We need the drive-end cover of a servo motor, 400 a year. It locates the rotor and carries the motor on a gearbox.

z = 0 is the gearbox joint; z grows into the motor.
- Gearbox: 70 mm bore, four M6 screws on an 85 mm circle at 45 degrees, 9.5 deep; O-ring at 100 mm. Peak torque 11 N m; 7 kg hangs behind.
- Housing: from z = 12, 115 mm square, bore 102, 8.5 deep, O-ring cord 2.
- Four M5 tie screws, 132 mm circle at 45 degrees, end at z = 2.5. A 3 mm dowel stands out 4.5 at radius 58, -45 degrees.
- Bearing 6204 (47 x 14), z = 8 to 22, fixed both ways. Shaft seal 35 x 7, z = -2 to 5.
- Coil copper from z = 23.5, radii 32 to 46; keep 3 mm away.

Grease in front, heat behind.

At 400 a year a sand casting in A356 gives the pockets cheaply, and turning gives the fits. The outside pilot is 69.99 mm and the inner spigot 101.99 mm, each with 0.01 mm of play, because both centre the rotor to its neighbours.

The bearing sits in a 58 mm hub that reaches inside the coil heads and stays 3 mm from the copper. Its bore is 46.985 mm, a light press. A shoulder at z = 8 and a circlip groove at z = 22 hold the ring both ways. The seal has its own 35 mm bore in front.

Eight pockets save metal and leave an 8 mm floor. Between them, four ribs of 12 mm carry the M6 threads and four of 5 mm stiffen the hub. The M6 holes are blind, 13.5 mm deep in 20, so grease can't pass. The M5 threads go through the 12 mm flange, outside the O-ring, and hold 9.5 mm of screw.

CAD program (build123d, mm):

```python
"""Front shield."""

import math
from build123d import *

BEARING_PRESS = 0.015  # about M7 for the locating bearing, which has C3 clearance; retaining compound holds it when the shield is warm
CENTRING = 0.01  # the spigots that centre rotor and gears: the mean play of a transition fit like H7/j6, which is tapped or screwed home
DOWEL_PLAY = 0.2  # a dowel only clocks; the spigot centres
LEAD = 0.5  # lead-in chamfer
EDGE = 0.3  # the break on cut edges that a hand meets
PITCH = {3: 0.5, 4: 0.7, 5: 0.8, 6: 1, 8: 1.25}  # ISO 261 coarse
CORE = {3: 2.5, 4: 3.3, 5: 4.2, 6: 5, 8: 6.8}  # tap drills
GLAND_W = 2.65
GLAND_DEEP = 1.6
SQUARE = 115
CORNER = 10.5
FRONT_T = 12
SPIGOT_D = 102
SPIGOT_L = 8
TIE_SIZE = 5
TIE_CIRCLE = 132
CLOCK_D = 3
CLOCK_R = 58
CLOCK_ANGLE = -45
MOTOR_PILOT_D, MOTOR_PILOT_L, MOTOR_CIRCLE = 70, 2.5, 85  # face flange IEC 60072 FT85
MOTOR_SIZE = 6
MOTOR_THREAD_L = 11.5
FRONT_BEARING, FRONT_BEARING_AT = (20, 47, 14, 28.6), 8  # 6204: bore, outside, width, inner ring's land
BORE_CLIP = (49.5, 1.85, 1.75, 6.4, 4.4, 2.5, 7.3)  # DIN 472 47
MOTOR_SEAL = (20, 35, 7)  # DIN 3760 A
FRONT_HUB_D, FRONT_HUB_END, FRONT_LAND_D, FRONT_NECK_D, FRONT_NECK_L = 58, 28, 41, 31, 1.5
POCKET_R, POCKET_FLOOR, POCKET_DRAFT = (31, 45), 8, 3
BOSS_RIB_W, THIN_RIB_W = 12, 5
CAST_R = 2.5
UP = (Align.CENTER, Align.CENTER, Align.MIN)
DOWN = (Align.CENTER, Align.CENTER, Align.MAX)


def polar(radius, angle):
    return radius * math.cos(math.radians(angle)), radius * math.sin(math.radians(angle))


def circle_of(diameter, count, start):
    return [polar(diameter / 2, start + k * 360 / count) for k in range(count)]


TIE_HOLES = circle_of(TIE_CIRCLE, 4, 45)
MOTOR_HOLES = circle_of(MOTOR_CIRCLE, 4, 45)
CLOCK_HOLE = polar(CLOCK_R, CLOCK_ANGLE)


def resolved(profile):
    """A profile with its corners worked out: (diameter, z, radius of the arc that ends there, positive if it turns left in the r-z plane)."""
    points, out = [Vector(p[0] / 2, p[1]) for p in profile], []
    for k, (p, here) in enumerate(zip(profile, points)):
        if len(p) == 2:
            out.append((*p, 0))
            continue
        back, on = (points[k - 1] - here).normalized(), (points[(k + 1) % len(points)] - here).normalized()
        run = -p[2] if p[2] < 0 else p[2] / math.tan(math.acos(back.dot(on)) / 2)
        a, b = here + back * run, here + on * run
        out += [(2 * a.X, a.Y, 0), (2 * b.X, b.Y, math.copysign(max(p[2], 0), on.cross(back).Z))]
    return out


def section(profile):
    """The closed half section of a turned piece."""
    points = resolved(profile)
    with BuildSketch(Plane.XZ) as half:
        with BuildLine():
            for (d0, z0, _), (d1, z1, radius) in zip(points, points[1:] + points[:1]):
                if radius:
                    RadiusArc((d0 / 2, z0), (d1 / 2, z1), -radius)
                elif math.dist((d0, z0), (d1, z1)) > 1e-6:
                    Line((d0 / 2, z0), (d1 / 2, z1))
        make_face()
    return half.sketch


def groove(outer, inner, start, width):
    """The section of a turned groove."""
    return section([(inner, start), (outer, start), (outer, start + width), (inner, start + width)])


def octagon(width, corner):
    with BuildSketch() as outline:
        Rectangle(width, width)
        chamfer(outline.vertices(), corner)
    return outline.sketch


def tapped_hole(size, depth):
    """A blind thread along -z; its core hole goes two pitches deeper."""
    with BuildPart() as hole:
        Cylinder(size / 2, depth, align=DOWN)
        Cylinder(CORE[size] / 2, depth + 2 * PITCH[size], align=DOWN)
    return hole.part


SPIGOT = SPIGOT_D - CENTRING
SPIGOT_GLAND = SPIGOT_D - 2 * GLAND_DEEP
GLAND_LAND = 1.5  # from a spigot's shoulder to its groove
FRONT_INNER_FACE = FRONT_T + SPIGOT_L
SEAL_FLOOR = FRONT_BEARING_AT - 2 * FRONT_NECK_L
FRONT_OUTER_SIDE = [(MOTOR_SEAL[1], -MOTOR_PILOT_L, -LEAD), (MOTOR_PILOT_D - CENTRING, -MOTOR_PILOT_L, -LEAD), (MOTOR_PILOT_D - CENTRING, 0)]
FRONT_INNER_SIDE = [(SPIGOT, FRONT_T), (SPIGOT, FRONT_INNER_FACE, -LEAD), (FRONT_HUB_D, FRONT_INNER_FACE, 1.2), (FRONT_HUB_D, FRONT_HUB_END, -LEAD)]
FRONT_BEARING_BORE = [(FRONT_BEARING[1] - BEARING_PRESS, FRONT_HUB_END, -LEAD), (FRONT_BEARING[1] - BEARING_PRESS, FRONT_BEARING_AT), (FRONT_LAND_D, FRONT_BEARING_AT),
                      (FRONT_LAND_D, SEAL_FLOOR + FRONT_NECK_L), (FRONT_NECK_D, SEAL_FLOOR + FRONT_NECK_L)]
FRONT_SEAL_BORE = [(FRONT_NECK_D, SEAL_FLOOR), (MOTOR_SEAL[1], SEAL_FLOOR)]


def front_pockets():
    """Eight cast pockets between ribs; the four wide ribs take the flange screws."""
    with BuildPart() as pockets:
        with BuildSketch(Plane.XY.offset(FRONT_INNER_FACE)) as mouths:
            Circle(POCKET_R[1])
            Circle(POCKET_R[0], mode=Mode.SUBTRACT)
            for angle, width in ((0, THIN_RIB_W), (45, BOSS_RIB_W), (90, THIN_RIB_W), (135, BOSS_RIB_W)):
                Rectangle(SQUARE, width, rotation=angle, mode=Mode.SUBTRACT)
            fillet(mouths.vertices(), 4)
        extrude(amount=POCKET_FLOOR - FRONT_INNER_FACE, taper=POCKET_DRAFT)
        fillet(pockets.edges().group_by(Axis.Z)[0], CAST_R)
    return pockets.part


with BuildPart() as shield:
    extrude(octagon(SQUARE, CORNER), amount=FRONT_T)
    chamfer(shield.edges().filter_by(Plane.XY), EDGE)
    Cylinder(SPIGOT / 2, FRONT_T, align=UP, mode=Mode.SUBTRACT)
    revolve(section([*FRONT_OUTER_SIDE, (SPIGOT, 0), *FRONT_INNER_SIDE, *FRONT_BEARING_BORE, *FRONT_SEAL_BORE]), axis=Axis.Z)
    revolve(groove(SPIGOT_D, SPIGOT_GLAND, FRONT_T + GLAND_LAND, GLAND_W), axis=Axis.Z, mode=Mode.SUBTRACT)
    revolve(groove(BORE_CLIP[0], FRONT_LAND_D, FRONT_BEARING_AT + FRONT_BEARING[2], BORE_CLIP[1]), axis=Axis.Z, mode=Mode.SUBTRACT)
    add(front_pockets(), mode=Mode.SUBTRACT)
    with Locations(*MOTOR_HOLES):
        add(tapped_hole(MOTOR_SIZE, MOTOR_THREAD_L), rotation=(180, 0, 0), mode=Mode.SUBTRACT)
    with Locations(*TIE_HOLES):
        Cylinder(TIE_SIZE / 2, FRONT_T, align=UP, mode=Mode.SUBTRACT)
    with Locations(CLOCK_HOLE):
        Cylinder((CLOCK_D + DOWEL_PLAY) / 2, FRONT_T, align=UP, mode=Mode.SUBTRACT)

result = shield.part
```
